The owner sets the mower's cutting height with this knob, perhaps with wet gloves. Everything is measured from the flat cover beneath it.

It goes on a stub 14 mm across with two flats 12 mm apart, which rises from 3 to 13 mm. The stub's round sides have a shallow groove at 5.5 mm. A clip round its foot is 23 mm across and 1.4 mm high; the round shoulder above the clip is 16 mm across and ends at 3.2 mm. The range is 288° in 24 steps of 12°. A sprung round nose, 3.6 mm across and up to 6 mm high, presses outward; its middle is free at 22.3 mm radius and should be pushed in by 0.5 mm at rest. At the top setting the flats run in line with the first mark of the scale, and the nose lies 114° clockwise from it. The marks start at 32 mm radius. The surrounding opening is 97 mm across and can shift by 7 mm; a closed lid leaves 38 mm of height. Expect 2 N m from a rough hand. 20,000 a year.

Gloved fingers want a bar to turn, so a grip 50 mm long and 12 mm wide stands on a round body 54 mm across. The body ends short of the scale and leaves over 14 mm for fingers even when the opening has shifted. The top is 37 mm above the cover, just under the lid.

I mould it in nylon, which is tough and wears well under the clicking nose. Thirty round ribs inside the skirt make the 12° steps. The nose rests between two of them, pushed in by 0.5 mm. Their flanks slope both ways, so the knob can be turned up or down. Square lower ends would catch the free nose by 0.4 to 1.1 mm as the knob is pressed on, so each rib begins with a 45° lead-in, 1.5 mm high. It starts 0.4 mm outside the free nose, and leaves 3 mm of full rib beside it once the knob is home.

A hub in the middle takes the flats, lined up with the grip, so a line sunk in one end of the grip is the pointer. The flats also let the knob go on half a turn out, so it is fitted at the top setting, with the line at the first mark. The hub starts above the clip and the shoulder. A small bead inside it snaps into the stub's groove, and no screw is needed. The outer wall is 2.5 mm.

The model, in CadQuery:

```python
"""Height dial. Its origin is in the middle of its hem, 1 mm above the cover; DIAL_Z and GRIP_TOP are heights above the ground."""

import math
import cadquery as cq

PANEL = 2.5  # outer wall
DIAL_R = 27
DIAL_Z = (190, 208)
GRIP_W = 12
GRIP_TOP = 226
SPLINE = (14, 12)
DIAL_CLICKS, CLICK_R, CLICK_D, CLICK_DRAFT = 30, 26, 6, 1.5  # flanks of 35 degrees, which let go both ways
BEAD_R = 6.7
BEAD_Z = 4.5


def tan(degrees):
    return math.tan(math.radians(degrees))


def cone(z0, z1, d, draft=1):
    """A boss or core pin from its free end z0, where it is d across, to its root z1."""
    root = d + 2 * abs(z1 - z0) * tan(draft)
    return cq.Workplane(obj=cq.Solid.makeCone(d / 2, root / 2, abs(z1 - z0), cq.Vector(0, 0, z0), cq.Vector(0, 0, z1 - z0)))


def rounded(length, width, radius):
    sketch = cq.Sketch().rect(length, width)
    return sketch.vertices().fillet(radius) if radius else sketch


def pad(z0, z1, size, radius=0, draft=1):
    """A rib, pad or pocket from its free end z0, where it has this size, to its root z1."""
    grow = abs(z1 - z0) * tan(draft)
    end = rounded(size[0], size[1], radius)
    root = rounded(size[0] + 2 * grow, size[1] + 2 * grow, radius + grow if radius else 0)
    return (
        cq.Workplane("XY")
        .placeSketch(end.moved(cq.Location((0, 0, z0))), root.moved(cq.Location((0, 0, z1))))
        .loft(ruled=True)
    )


def spline(top, foot, play=0):
    """The stub with two flats that the dial goes on, or with play the bore for it."""
    return cone(top, foot, SPLINE[0] + play, 0.7).intersect(pad(top + 1, foot - 1, (20, SPLINE[1] + play), 0, 0.7))


def bead(z, play=0):
    """The dial's snap bead, or with play the groove for it; z is the dial's hem."""
    r, z, half = BEAD_R - play, z + BEAD_Z, 0.3 + play
    return (
        cq.Workplane("XZ")
        .polyline([(r, z - half), (r + 1, z - half - 1.5), (r + 1, z + half + 0.8), (r, z + half)])
        .close()
        .revolve(360, (0, 0, 0), (0, 1, 0))
    )


high, grip = DIAL_Z[1] - DIAL_Z[0], GRIP_TOP - DIAL_Z[0]


def body(t):
    knob = cone(high - t, -t, 2 * (DIAL_R - t) - 0.6)
    return knob.union(pad(grip - t, high - 4, (2 * (DIAL_R - t) - 4, GRIP_W - 2 * t), 4 - t, 1.5))


dial = body(0).faces(">Z").edges().fillet(1.2)

lead_in = cone(3, 0, 2 * (CLICK_R - CLICK_D / 2 - 1), 45)  # slopes the lowest 1.5 mm of the ribs, which press the nose inward as the dial goes on
click = (
    cq.Workplane("XY", origin=(0, 0, -4))
    .circle(CLICK_D / 2)
    .extrude(high + 4)
    .rotate((0, 0, 0), (0, 1, 0), -CLICK_DRAFT)
    .translate((CLICK_R, 0, 0))
    .intersect(cq.Workplane("XY", origin=(0, 0, 0.5)).box(80, 80, high - 1.5, centered=(True, True, False)))
    .cut(lead_in)
)
clicks = [click.rotate((0, 0, 0), (0, 0, 1), k * 360 / DIAL_CLICKS).val() for k in range(DIAL_CLICKS)]

hub = (
    cone(2.5, grip, SPLINE[0] + 4)
    .cut(spline(12, 2, 0.1).cut(bead(0)))
    .cut(cone(grip, 11, 10.2))
)
cavity = cq.Workplane(obj=body(PANEL).val().cut(hub.val(), *clicks))
dial = dial.cut(cavity)
dial = dial.cut(pad(grip - 0.5, grip + 1, (18, 1.2), 0, 5).translate((DIAL_R - 8, 0, 0)))  # the pointer

result = dial
```
